Hang a wheel drive on the left of a rover's body. Measure x outward from the body's middle, y forward, z from the ground.

The drive's flat face bears from inside at x 176. Its 42 mm boss passes outward at y 0, z 158. Its M5 threads lie at (y, z) = (-26, 169), (3, 130), (21, 204), (50, 165). Behind it a motor cover of 47 mm radius lies along x, round y 24, z 176; the ears and the cable boss at its mouth reach out to 60 mm, but no further forward than y 74.

M5 threads offered by the body: side wall (x 176) at z 233, y -55, 0, 55; front wall (y 80) at z 232, x 56 to 158 every 25.5; floor, from below (z 186), at y -97, x 88, 122, 156. A riser stands behind y -80.

The wheel runs at x 223, its tyre from x 194.5. It brings 200 N over bumps and 11.5 N m of torque. Panels begin at z 243; only the front one's tab, within x 47, and the side one behind y -84 reach lower. Keep 70 mm off the ground. Wet, gritty; 100 a year.

A plain plate hung from the side wall would carry the weight but not hold the wheel upright. At 3 mm thick and 163 wide, 200 N at 47 mm would lean the wheel by about 1.6 degrees over the 75 mm from screws to axle. So the web gets a gusset folded in at each end, and each gusset has screws of its own.

The part is one piece of 3 mm 5052-H32, laser-cut, bent and powder-coated. The front gusset lies on the front wall and takes its five screws. The rear gusset hangs from the floor: it ends in a ledge under it, held by three screws from below. Both are cut off at a slant toward the middle, where they carry little. The lowest edge is 91 mm up.

The boss sits in a 42.5 mm hole, which places the drive. The body's screws get 6.6 mm holes, because bends lie between the three groups.

CAD program (CadQuery, mm):

```python
"""Left drive bracket. A web that carries the gear case, with a gusset folded in at each end; the rear one's ledge is screwed to the floor from below. Here x points to the rover's right, so this left bracket lies at negative x."""

import math
import cadquery as cq

SIDES = (-1, 1)
CLEARANCE = {3: 3.4, 4: 4.5, 5: 5.5, 6: 6.6, 8: 9}  # screw: its hole
OVERSIZE = {4: 5.5, 5: 6.6}  # its hole where bends or welds lie between it and the next
HALF_W = 176
FRONT_Y = 80
RIM_Z = 186
RISER_Y = -80
RISER_FOOT_Y = -107
BRACKET_T, BRACKET_TOP_Z, BRACKET_BOTTOM_Z = 3, 242, 91
GUSSET_X, GUSSET_KNEE_Z, GUSSET_FOOT_X = 48, 211, 146
GUSSET_HOLES = [(56 + 25.5 * k, 232) for k in range(5)]
WEB_HOLES = [(y, 233) for y in (-55, 0, 55)]
REAR_GUSSET_TOP_Z, LEDGE_X, LEDGE_HOLES = 177, (78, 166), [(x, -97) for x in (88, 122, 156)]  # the rear gusset ends in a ledge under the body's floor
TYRE_R = 158
MODULE = 1
GEAR_TEETH = 40
PINION_TEETH = 20
CENTRES, MOTOR_LEAN = MODULE * (GEAR_TEETH + PINION_TEETH) / 2, 37
CASE_HOLE_R = 28
CASE_HOLES = [(x + way * CASE_HOLE_R / 2, s * CASE_HOLE_R * math.sin(math.radians(60))) for x, way in ((0, -1), (CENTRES, 1)) for s in SIDES]
BOSS_D = 42


def block(x0, x1, y0, y1, z0, z1):
    return cq.Workplane("XY", origin=(x0, y0, z0)).box(x1 - x0, y1 - y0, z1 - z0, centered=False)


web, front = HALF_W + BRACKET_T, FRONT_Y + BRACKET_T

# web and gussets, bent from one sheet
outside = block(GUSSET_X, web, RISER_Y, front, BRACKET_BOTTOM_Z, BRACKET_TOP_Z).edges("|Z and >X").fillet(2 * BRACKET_T)
inside = block(GUSSET_X, HALF_W, RISER_Y + BRACKET_T, FRONT_Y, BRACKET_BOTTOM_Z, BRACKET_TOP_Z).edges("|Z and >X").fillet(BRACKET_T)
bracket = outside.cut(inside)

# slanted gusset edges
bracket = bracket.cut(
    cq.Workplane("XZ")
    .polyline([(GUSSET_X, BRACKET_BOTTOM_Z), (GUSSET_FOOT_X, BRACKET_BOTTOM_Z), (GUSSET_X, GUSSET_KNEE_Z)])
    .close()
    .extrude(front, both=True)
)

# room above the rear gusset
bracket = bracket.cut(
    block(0, web, RISER_Y - 10, RISER_Y + 10, REAR_GUSSET_TOP_Z, BRACKET_TOP_Z + 10).edges("|X").fillet(3)
)

# ledge
ledge = (
    cq.Workplane("YZ", origin=(LEDGE_X[0], 0, 0))
    .moveTo(RISER_FOOT_Y, RIM_Z - BRACKET_T)
    .lineTo(RISER_Y - BRACKET_T, RIM_Z - BRACKET_T)
    .tangentArcPoint((BRACKET_T, -BRACKET_T))
    .lineTo(RISER_Y, REAR_GUSSET_TOP_Z)
    .lineTo(RISER_Y + BRACKET_T, REAR_GUSSET_TOP_Z)
    .lineTo(RISER_Y + BRACKET_T, RIM_Z - 2 * BRACKET_T)
    .tangentArcPoint((-2 * BRACKET_T, 2 * BRACKET_T))
    .lineTo(RISER_FOOT_Y, RIM_Z)
    .close()
    .extrude(LEDGE_X[1] - LEDGE_X[0])
)
bracket = bracket.union(ledge)

# screw holes, then those for the gear case and its boss
drive = cq.Workplane("YZ", origin=(HALF_W, 0, TYRE_R)).transformed(rotate=(0, 0, MOTOR_LEAN))
for plane, points, d in (
    (cq.Workplane("XZ", origin=(0, front, 0)), GUSSET_HOLES, OVERSIZE[5]),
    (cq.Workplane("YZ", origin=(HALF_W, 0, 0)), WEB_HOLES, OVERSIZE[5]),
    (cq.Workplane("XY", origin=(0, 0, RIM_Z - BRACKET_T)), LEDGE_HOLES, OVERSIZE[5]),
    (drive, CASE_HOLES, CLEARANCE[5]),
    (drive, [(0, 0)], BOSS_D + 0.5),
):
    bracket = bracket.cut(plane.pushPoints(points).circle(d / 2).extrude(BRACKET_T))

result = bracket.mirror("YZ")
```
